This plate carries the left wheel's rocker under a reception robot and comes out downward with it. Positions are from the robot's centre line. It lies against the chassis, whose underside is 35 mm above the floor, and meets M6 threads 88 mm out at 142 and 215 mm ahead, and 183 mm out at 1 mm ahead and 97 mm behind. On top it takes the rocker's pivot bracket (two M6, 36 mm apart across, centred 157 out and 210 ahead) and a buffer post (M6, 157 out, 170 ahead). The pivot loads it with up to 180 N. The tyre's inner face is 212 mm out, and nothing may hang lower than 12 mm above the floor. A sensor pod about 267 out and 194 ahead, and a cover block about 275 out and 270 ahead, also stand on it. Two press nuts for the battery's straps, 7.9 mm across, stand 2 mm out of the chassis's underside, 86 out at 114 and 170 ahead. The front castor needs a round of 154 mm to swing in, centred 152 out and 315 ahead. The plate stays 9 mm inside the outline of the base cover's skirt, which passes about 286 out and 207 ahead by the pod. When the wheel drops, the rocker's heel lands on the plate about 200 out and 12 ahead. Yearly need: 30.

The hard part is the strip beside the wheel, which leads the pivot's load back to the rear screws. It is only about 43 mm wide. Leaving the inner screws out, 180 N at 200 mm gives 36 N m. A flat 4 mm strip would see 36,000 / 115 = 313 MPa, above the yield of 5052-H32.

I fold its outer edge down into a lip, 20 mm deep overall and 262 mm long. The section modulus rises to about 410 mm³ and the stress falls to about 90 MPa. The lip's face is 209 mm out, 3 mm from the tyre, and its edge is 15 mm above the floor.

The bend relief ahead of the lip ends in a 20 mm round, because the load passes there and a sharp corner would crack. An ear reaches out to the skirt for pod and block. The bracket's threads are press nuts. Laser and brake make the plate without a tool of its own.

The model, in CadQuery:

```python
"""Left drive plate, where it sits in the robot: X points to the robot's left, Y backward and Z up from the floor. Its lip carries the rocker's load back to the rear screws; its ear carries a sensor pod and a cover block. side: 1 on the left, -1 on the right."""

import math
import cadquery as cq

AXLE_Y = -55
TRUNK = [(225, 116, 98, 92, 3.2), (330, 115, 100, 92, 3.2), (405, 118, 102, 94, 3.1), (480, 127, 106, 97, 3.0), (552, 141, 111, 101, 2.9),
         (622, 157, 115, 104, 2.8), (690, 165, 116, 105, 2.8), (745, 163, 114, 105, 2.8), (800, 164, 113, 105, 2.9), (887, 172, 112, 105, 3.0),
         (948, 183, 113, 106, 3.1), (1008, 198, 117, 107, 3.1), (1058, 211, 120, 108, 3.1), (1106, 215, 120, 107, 3.1), (1150, 210, 115, 101, 3.1),
         (1178, 190, 100, 86, 3.0), (1194, 160, 78, 66, 2.8), (1204, 112, 48, 42, 2.5), (1209, 22, 10, 10, 2.2)]
DRAFT = 3
ANKLE_Z = 248
SKIRT_Z, DECK_Z = 22, 100
BASE_PLAN = [(0, 434), (15, 441), (30, 436), (45, 388), (60, 333), (75, 302), (90, 284), (105, 262), (120, 262), (135, 272), (150, 271), (165, 260), (180, 255)]  # degrees from the front, radius
BASE_RISE = [(0, 0, 0), (0.025, 0.4, 0), (0.065, 0.72, 0), (0.15, 0.93, 0), (0.32, 1, 0), (0.6, 1, 0.04), (0.8, 1, 0.2), (0.93, 1, 0.55), (1, 1, 1)]  # way from skirt to ankle, share of the deck's height, flare
LOBE = (238, AXLE_Y, 92, 125, 95)  # wheel arch: x, y, half width, half length, height
INSTEP = (0, -150, 140, 210, 114)
HEEL = (0, 170, 85, 90, 28)
TOES = (150, -340, 105, 95, 30)  # over the front castors


def grid(du, dv, centre=(0, 0)):
    return [(centre[0] + a * du / 2, centre[1] + b * dv / 2) for a in ((1, -1) if du else (0,)) for b in ((1, -1) if dv else (0,))]


def both(*spots):
    return [(side * u, v) for u, v in spots for side in (1, -1)]


CLEAR = {3: 3.4, 4: 4.5, 5: 5.5, 6: 6.6}
CLINCH = {4: (5.4, 7.9, 2), 5: (6.4, 8.7, 2), 6: (8.7, 11, 4)}  # hole, body, height
BEND_R = {2: 2, 3: 4, 4: 5, 5: 6}  # inside radius, by thickness
CHASSIS_Z, CHASSIS_T, CHASSIS_IN = 35, 4, 9
BEND_RELIEF = 5
DRIVE_Z, DRIVE_OUT, DRIVE_LIP, DRIVE_LIP_Z = CHASSIS_Z - CHASSIS_T, 209, (-156, 106), 15
DRIVE_PLAN = [(400, DRIVE_LIP[1]), (170, DRIVE_LIP[1]), (164, -70), (130, -102), (74, -102), (74, -234), (152, -234), (240, -292), (400, -292)]
DRIVE_BOLTS = both((88, -142), (88, -215))
DRIVE_RELIEF_D = 20  # the relief ahead of the lip ends in a round, as the rocker's load passes it
MOTOR_FACE = 198
FRONT_CASTOR, REAR_CASTOR, CASTOR_WELL, WELL_MOUTH, WELL_MOUTH_TURN = (152, -315), (103, 152), 154, 100, 54
PIVOT_Y = -210
PIVOT_PLAY = 0.3
BUSH = (12, 7, 18, 1)  # outside, length, flange, its thickness
ROCKER_IN = 116
PIVOT_FACES = (ROCKER_IN + PIVOT_PLAY + BUSH[3], MOTOR_FACE - PIVOT_PLAY - BUSH[3])
PIVOT_HOLES = grid(36, 0, (sum(PIVOT_FACES) / 2, PIVOT_Y))
ROCKER_BUFFER_AT = both((sum(PIVOT_FACES) / 2, PIVOT_Y + 40))
STRAP_Y = (-114, -170)
STRAP_X = 86
POD_TURNS = (54, -54)
POD_IN = 23
POD_SCREWS = [(-7, 12.5), (-19, -12.5)]
COVER_TURNS = (47.5, 44)  # at the toe seam: the base cover's screw, then the loose cover's
COVER_SCREW_Z = 50
COVER_BLOCK_SCREWS = [(-23, 9), (-23, -9)]
TUBE = 40
MAST_Y = 8
FOOT_HOLES = both(*grid(0, 98, (183, MAST_Y + TUBE)))


def fair(rows, knots=None):
    """A natural cubic spline through rows, as a function of the knots (the first column, if none are given)."""
    knots = knots or [r[0] for r in rows]
    h = [b - a for a, b in zip(knots, knots[1:])]
    columns = []
    for v in zip(*rows):
        up, m = [0], [0]
        for k in range(1, len(h)):
            pivot = 2 * (h[k - 1] + h[k]) - h[k - 1] * up[-1]
            m.append((6 * ((v[k + 1] - v[k]) / h[k] - (v[k] - v[k - 1]) / h[k - 1]) - h[k - 1] * m[-1]) / pivot)
            up.append(h[k] / pivot)
        m.append(0)
        for k in range(len(h) - 1, 0, -1):
            m[k] -= up[k] * m[k + 1]
        columns.append((v, m))

    def at(s):
        k = min(max(sum(knot <= s for knot in knots) - 1, 0), len(h) - 1)
        b = (s - knots[k]) / h[k]
        a = 1 - b
        return [a * v[k] + b * v[k + 1] + ((a ** 3 - a) * m[k] + (b ** 3 - b) * m[k + 1]) * h[k] ** 2 / 6 for v, m in columns]
    return at


def spaced(rows, step, sizes=3):
    """Rows at even steps along the fair curve through the given ones."""
    knots = [0]
    for a, b in zip(rows, rows[1:]):
        knots.append(knots[-1] + math.dist(a[:sizes], b[:sizes]))
    curve, count = fair(rows, knots), round(knots[-1] / step)
    return [curve(knots[-1] * k / count) for k in range(count + 1)]


def mound(u, v, power=1.0):
    return math.exp(-(u * u + v * v) ** power)


def trunk_quarter(row, side, count):
    """Points from the middle of the front (side -1) or the back (1) to the side seam."""
    z, half, front, back, n = row
    deep, lean = front if side < 0 else back, math.tan(math.radians(DRAFT))
    face = 150 * half / (half ** 8 + 178 ** 8) ** (1 / 8) / (half - lean * deep)
    start = math.asin(face ** (n / 2))
    shares = [face * k / count for k in range(count)]
    pairs = [(u, (1 - u ** n) ** (1 / n)) for u in shares]
    top = math.cos(start) ** (2 / n)
    pairs += [((1 - v ** n) ** (1 / n), v) for v in (top * (1 - (k / 10) ** 1.3) for k in range(11))]
    return [((half - lean * deep * v) * u, side * deep * v) for u, v in pairs]


def trunk_ring(z, count=16):
    row = fair(spaced(TRUNK, 10))(z)
    half = trunk_quarter(row, -1, count) + trunk_quarter(row, 1, count)[-2::-1]
    return [(-x, y) for x, y in half[:0:-1]] + half[:-1]


def deck_height(x, y):
    swells = [high * mound((abs(x) - cx) / wide, (y - cy) / long, 1.6) for cx, cy, wide, long, high in (LOBE, INSTEP, HEEL, TOES)]
    return DECK_Z + sum(s ** 3 for s in swells) ** (1 / 3)


def skirt_radius(degrees):
    return fair([(-a, r) for a, r in BASE_PLAN[3:0:-1]] + BASE_PLAN + [(360 - a, r) for a, r in BASE_PLAN[-2:-5:-1]])(abs(degrees))[1]


def ankle_radius():
    ring = trunk_ring(ANKLE_Z)
    return fair([(math.degrees(math.atan2(x, -y)), math.hypot(x, y)) for x, y in ring[1:]] + [(180, ring[0][1])])


def base_line(turn):
    """From the skirt over wheel arch or instep up to the ankle."""
    outer, inner = skirt_radius(turn), ankle_radius()(abs(turn))[1]
    line = []
    for share, rise, flare in spaced([(3 * a, b, c) for a, b, c in BASE_RISE], 0.11):
        r = outer + (inner - outer) * share / 3
        x, y = r * math.sin(math.radians(turn)), -r * math.cos(math.radians(turn))
        z = SKIRT_Z + rise * (deck_height(x, y) - SKIRT_Z)
        line.append((x, y, z + flare * (ANKLE_Z - z)))
    return line


def on_base(turn, z):
    """On the base's skin, at a height of the skirt, with Z pointing out of it."""
    def point(turn, further):
        line = base_line(turn)[:8]
        return cq.Vector(*fair(line, [p[2] for p in line])(z + further))
    along = point(turn + 0.5, 0) - point(turn - 0.5, 0)
    return cq.Plane(point(turn, 0), along, along.cross(point(turn, 2) - point(turn, -2)))


def level(z):
    return cq.Workplane("XY", origin=(0, 0, z))


def at_skirt(turn, inward):
    """So far inside the skirt, with X pointing outward."""
    return cq.Location((0, 0, 0), (0, 0, 1), turn - 90) * cq.Location((round(skirt_radius(turn)) - inward, 0, 0))


def plan(places, spots=((0, 0),)):
    return [(place * cq.Location((u, v, 0))).toTuple()[0][:2] for place in places for u, v in spots]


def cover_block_at():
    """Midway between the two covers' screws, with X pointing outward."""
    fixed, loose = [on_base(turn, COVER_SCREW_Z) for turn in COVER_TURNS]
    middle, out = (fixed.origin + loose.origin) * 0.5, fixed.zDir + loose.zDir
    return cq.Location(cq.Plane((middle.x, middle.y, 0), (out.x, out.y, 0), (0, 0, 1)))


PODS = [at_skirt(turn, POD_IN) for turn in POD_TURNS]
FRONT_BLOCK_SCREWS = both(*plan([cover_block_at()], COVER_BLOCK_SCREWS))
DRIVE_TAPPING = plan(PODS, POD_SCREWS) + FRONT_BLOCK_SCREWS
DRIVE_SCREWS = FOOT_HOLES + DRIVE_BOLTS
CHASSIS_BOLTS = both(*PIVOT_HOLES)
STRAP_SCREWS = both(*[(STRAP_X, y) for y in STRAP_Y])


def floor_plan():
    """What the skirt leaves for chassis and drive plates, less the castors' wells, which open towards it."""
    edge, castors = plan([at_skirt(turn, CHASSIS_IN) for turn in range(-170, 190, 10)]), both(FRONT_CASTOR, REAR_CASTOR)
    outline = level(DRIVE_Z).moveTo(*edge[0])
    for k in range(0, len(edge), 2):
        outline = outline.threePointArc(edge[k + 1], edge[(k + 2) % len(edge)])
    outline = outline.close().extrude(CHASSIS_T)
    outline = outline.cut(level(DRIVE_Z).pushPoints(castors).circle(CASTOR_WELL / 2).extrude(CHASSIS_T))
    for x, y in castors:
        turn = math.copysign(WELL_MOUTH_TURN if x > 0 else 180 - WELL_MOUTH_TURN, y)
        mouth = cq.Workplane("XY").box(CASTOR_WELL, WELL_MOUTH, CHASSIS_T, centered=(False, True, False))
        outline = outline.cut(mouth.rotate((0, 0, 0), (0, 0, 1), turn).translate((x, y, DRIVE_Z)))
    return outline


side = 1

(front, rear), flat = DRIVE_LIP, DRIVE_OUT - CHASSIS_T - BEND_R[CHASSIS_T]
bend_z = DRIVE_Z - BEND_R[CHASSIS_T]

plate = (
    level(DRIVE_Z)
    .polyline([(side * x, y) for x, y in DRIVE_PLAN])
    .close()
    .extrude(CHASSIS_T)
    .edges("|Z")
    .fillet(8)
    .intersect(floor_plan())
)
relief = (
    level(DRIVE_Z)
    .center(side * (flat + 57), (front + rear) / 2)
    .rect(120, rear - front + 2 * BEND_RELIEF)
    .extrude(CHASSIS_T)
    .edges("|Z")
    .fillet(2)
)
relief_end = level(DRIVE_Z).center(side * (flat - 3), front - DRIVE_RELIEF_D / 2).circle(DRIVE_RELIEF_D / 2).extrude(CHASSIS_T)
plate = plate.cut(relief).cut(relief_end)

lip = (
    cq.Workplane("XZ", origin=(0, rear, 0))
    .moveTo(side * (DRIVE_OUT - 20), CHASSIS_Z)
    .lineTo(side * flat, CHASSIS_Z)
    .tangentArcPoint((side * DRIVE_OUT, bend_z), relative=False)
    .lineTo(side * DRIVE_OUT, DRIVE_LIP_Z)
    .lineTo(side * (DRIVE_OUT - CHASSIS_T), DRIVE_LIP_Z)
    .lineTo(side * (DRIVE_OUT - CHASSIS_T), bend_z)
    .tangentArcPoint((side * flat, DRIVE_Z), relative=False)
    .lineTo(side * (DRIVE_OUT - 20), DRIVE_Z)
    .close()
    .extrude(rear - front)
)
plate = plate.union(lip)

for spots, d in ((DRIVE_SCREWS + ROCKER_BUFFER_AT, CLEAR[6]), (CHASSIS_BOLTS, CLINCH[6][0]), (DRIVE_TAPPING, 4), (STRAP_SCREWS, CLINCH[4][1] + 0.6)):  # the straps' nuts locate it
    plate = plate.cut(level(CHASSIS_Z).pushPoints([(x, y) for x, y in spots if side * x > 0]).circle(d / 2).extrude(-CHASSIS_T))

result = plate
```
